- Brings a servo motor's 14 leads to two harness plugs, power and feedback, which must not be swapped.
- Datum: centre of its underside; X along the motor, Z outward.
- It sits on a 1.5 mm rubber gasket, to be squeezed to 1.2 mm, on a housing flat with M2.5 holes at (0, ±11.1). The housing ends in a seam at X 9; beyond it the gasket lies on the motor's end shield, nominally flush.
- Wire window below: X −7.4 to 6.8, 14.4 mm wide, 17.8 mm wide at X 4.5; cast edges. The wall ends at a 75.3 mm bore along X, its axis 41.2 mm below the datum.
- Pins of 1.5 mm for phases and earth at X 4.5, Y ±2.2 and ±6.6; 0.6 mm for the brake at (0.9, ±4.4); eight of 0.6 mm at X −2.8 and −5.2, Y ±1.2 and ±3.6.
- The crimped contacts come from the motor's side and latch over a 1 mm ledge.
- Plug screws: 2.2 mm thread-forming, at X −7 and 6.2, Y ±10.7.
- 230 V, IP65, flame-retardant. At most 20 mm high.
- 6,000 a year.

Fourteen cavities, two sockets and a seal face in one insulating block call for moulding. PBT-GF30 V0 is flame-retardant and stiff enough to press a gasket evenly. The mould parts on the gasket's face: the core forms the contacts' cavities, the cavity side both sockets.

- A 1 mm ledge at Z 4.5 stops each contact's collar, and the latch snaps open above it.
- Every power and brake pin stands in a well of its own, 6.3 mm deep. The walls lengthen the path between phases, and the feedback plug cannot enter. The feedback socket is one stepped pocket with a rib off centre as its key.
- A 0.8 mm skirt lines the window, so no lead rubs on cast metal. It is trimmed to the housing's curved bore.
- Posts 1.2 mm high round the two screws stop the squeeze at the right height.
- The block is 22 × 27 × 11.8 mm, with side notches for the screw heads and cored corners against sink marks.

The part in build123d (millimetres):

```python
"""Connector body."""

from functools import cache
from build123d import *

FRAME = 80
LEAD_IN = 0.3
CORE_DRAFT = 0.5  # inside the plastic mouldings
MOUTH_D = 75.3
WINDOW_FROM, WINDOW_W, WINDOW_R = -7.4, 14.4, 2.3  # from the connector's middle
PLUG_L = 22
PLUG_W = 27
PLUG_H = 11.8
PLUG_R = 1.8
PLUG_DRAFT = 1
BEVEL_L, BEVEL_H, NOTCH_WIDE, EAR_T, PLUG_SCREW_Y = 2.2, 3.3, 5.4, 2.8, 11.1
PLUG_WALL, SKIRT_T, SKIRT_PLAY, SKIRT_L, BLOCK_L, LEDGE_Z, LEDGE_T = 1.5, 0.8, 0.1, 4.6, 1, 4.5, 1
GASKET_FITTED = 1.2
STOP_D = 4.2
RETAINER_X, RETAINER_Y, RETAINER_D, RETAINER_DEEP = (-7, 6.2), 10.7, 1.8, 5.5  # two 2.2 mm thread-forming screws draw each plug onto its own seal
SOCKET_FROM, SOCKET_STEP, SOCKET_TO, SOCKET_W, SOCKET_WAIST, SOCKET_LEAD_IN = -9.2, -4.6, -1.5, 15.4, 12.6, 0.5  # feedback socket
POWER_X, POWER_PITCH, BRAKE_PIN_X, SIGNAL_X, SIGNAL_PITCH = 4.5, 4.4, 0.9, -2.8, 2.4
POWER_WELL, BRAKE_WELL, WELL_LEAD_IN = 3.4, 2.4, 0.35  # from pin to pin over the walls: 4 mm between phases, 5.7 from a phase to the brake
POWER_PIN, SIGNAL_PIN = (1.5, 1.9, 1.6, 2.3, 0.5, 10.3), (0.6, 1.1, 0.9, 1.5, 1.5, 9)
PIN_PLAY = 0.1
*PHASE_PINS, EARTH_PLACE = [(POWER_X, (1.5 - k) * POWER_PITCH) for k in range(4)]
BRAKE_PINS = [(BRAKE_PIN_X, side * POWER_PITCH) for side in (-1, 1)]
SIGNAL_PINS = [(SIGNAL_X - row * SIGNAL_PITCH, (k - 1.5) * SIGNAL_PITCH) for row in range(2) for k in range(4)]
CLEAR = {2.5: 2.9, 3: 3.4, 4: 4.5}
UP = (Align.CENTER, Align.CENTER, Align.MIN)
DOWN = (Align.CENTER, Align.CENTER, Align.MAX)


@cache
def window_outline(inset=0):
    """The wire window, from the connector's middle; it widens under the row of power contacts."""
    end = POWER_X + WINDOW_R
    with BuildSketch() as window:
        with Locations(((WINDOW_FROM + end) / 2, 0)):
            RectangleRounded(end - WINDOW_FROM, WINDOW_W, WINDOW_R)
        with Locations((POWER_X, 0)):
            SlotCenterToCenter(3 * POWER_PITCH, 2 * WINDOW_R, rotation=90)
        fillet([v for v in window.vertices() if abs(abs(v.Y) - WINDOW_W / 2) < 0.01 and 0 < v.X < POWER_X - 1], 0.5)
        if inset:
            offset(amount=-inset)
    return window.sketch


def plug_rooms(*boxes):
    """Pockets of the connector from rectangles: (from x, to x, from y, to y), each with its mirror image."""
    with BuildSketch() as rooms:
        for x0, x1, y0, y1 in boxes:
            with Locations([((x0 + x1) / 2, side * (y0 + y1) / 2) for side in (-1, 1)]):
                Rectangle(x1 - x0, y1 - y0)
        fillet(rooms.vertices(), 0.6)
    return rooms.sketch


CONTACT_ROWS = ((PHASE_PINS + [EARTH_PLACE], POWER_PIN), (BRAKE_PINS + SIGNAL_PINS, SIGNAL_PIN))


@cache
def wiring_rooms():
    """What is open toward the motor: a cavity for each contact's barrel, and the coring of the corners."""
    end, side, inside = PLUG_L / 2 - PLUG_WALL, PLUG_W / 2 - PLUG_WALL, NOTCH_WIDE / 2 + PLUG_WALL
    with BuildPart() as rooms:
        for places, (_, _, _, collar, *_) in CONTACT_ROWS:
            with Locations([(x, y, -BLOCK_L) for x, y in places]):
                Cylinder((collar + PIN_PLAY) / 2, BLOCK_L + LEDGE_Z, align=UP)
        cores = plug_rooms((-end, -inside, WINDOW_W / 2 + PLUG_WALL, side), (end - PLUG_WALL, end, 0, WINDOW_W / 2 + PLUG_WALL), (inside, end, side - 1.7, side))
        extrude(cores, amount=LEDGE_Z, dir=(0, 0, 1), taper=PLUG_DRAFT)
    return rooms.part


deck, socket = LEDGE_Z + LEDGE_T, plug_rooms((SOCKET_FROM, SOCKET_STEP, 0, SOCKET_W / 2), (SOCKET_FROM, SOCKET_TO, 0, SOCKET_WAIST / 2))
with BuildPart() as body:
    with BuildSketch():
        RectangleRounded(PLUG_L, PLUG_W, PLUG_R)
    extrude(amount=PLUG_H, taper=PLUG_DRAFT)
    chamfer(body.faces().sort_by(Axis.Z)[-1].edges(), LEAD_IN)
    with BuildSketch(Plane.XZ):
        Polygon((PLUG_L / 2 - BEVEL_L, PLUG_H), (PLUG_L / 2, PLUG_H - BEVEL_H), (PLUG_L / 2, PLUG_H), align=None)
    extrude(amount=PLUG_W, both=True, mode=Mode.SUBTRACT)
    with BuildSketch(Plane.XY.offset(EAR_T)):
        with Locations((0, -PLUG_SCREW_Y - 2), (0, PLUG_SCREW_Y + 2)):
            SlotCenterToCenter(4, NOTCH_WIDE, rotation=90)
    extrude(amount=PLUG_H, taper=-PLUG_DRAFT, mode=Mode.SUBTRACT)
    # The skirt lines the housing's window as a grommet, and ends on the curve of its bore
    extrude(window_outline(SKIRT_PLAY), amount=SKIRT_L, dir=(0, 0, -1), taper=CORE_DRAFT)
    with BuildSketch(Plane.XY.offset(-BLOCK_L)):
        add(window_outline(SKIRT_PLAY + SKIRT_T))
    extrude(amount=-SKIRT_L, taper=-CORE_DRAFT, mode=Mode.SUBTRACT)
    with Locations((0, 0, -FRAME / 2 - GASKET_FITTED)):
        Cylinder(MOUTH_D / 2 + SKIRT_PLAY, PLUG_L, rotation=(0, 90, 0), mode=Mode.SUBTRACT)
    # Feedback socket in front, with a key rib off centre
    with BuildSketch(Plane.XY.offset(deck)):
        add(socket)
    extrude(amount=PLUG_H, taper=-CORE_DRAFT, mode=Mode.SUBTRACT)
    chamfer(body.faces().filter_by(Plane.XY).sort_by(Axis.Z)[-1].inner_wires()[0].edges(), SOCKET_LEAD_IN)
    with BuildSketch(Plane.XY.offset(deck)):
        with Locations((SOCKET_FROM, SOCKET_W / 2 - 1.5)):
            RectangleRounded(2.4, 1.2, 0.4)
    extrude(amount=PLUG_H - deck - 1, taper=PLUG_DRAFT)
    with BuildSketch(Plane.XY.offset(deck)):
        add(plug_rooms((SOCKET_FROM + 0.2, SOCKET_FROM + 2.2, 0, SOCKET_W / 2 - 2.5)))
    extrude(amount=PLUG_WALL - deck, taper=PLUG_DRAFT, mode=Mode.SUBTRACT)
    # Power socket behind: each pin stands in a well of its own, which no other plug enters
    for places, well in ((CONTACT_ROWS[0][0], POWER_WELL), (BRAKE_PINS, BRAKE_WELL)):
        with Locations([(x, y, PLUG_H) for x, y in places]):
            CounterSinkHole(well / 2, well / 2 + WELL_LEAD_IN, PLUG_H - deck, counter_sink_angle=70)
    for places, (_, _, waist, *_) in CONTACT_ROWS:
        with Locations([(x, y, LEDGE_Z) for x, y in places]):
            Cylinder((waist + PIN_PLAY) / 2, LEDGE_T, align=UP, mode=Mode.SUBTRACT)
    with Locations([(x, side * RETAINER_Y, PLUG_H) for x in RETAINER_X for side in (-1, 1)]):
        Cylinder(RETAINER_D / 2, RETAINER_DEEP, align=DOWN, mode=Mode.SUBTRACT)
    add(wiring_rooms(), mode=Mode.SUBTRACT)
    with Locations([(0, side * PLUG_SCREW_Y, -GASKET_FITTED) for side in (-1, 1)]):
        Cylinder(STOP_D / 2, GASKET_FITTED, align=UP)  # limits the gasket's squeeze
        Cylinder(CLEAR[2.5] / 2 - 0.1, GASKET_FITTED + EAR_T, align=UP, mode=Mode.SUBTRACT)

result = body.part
```
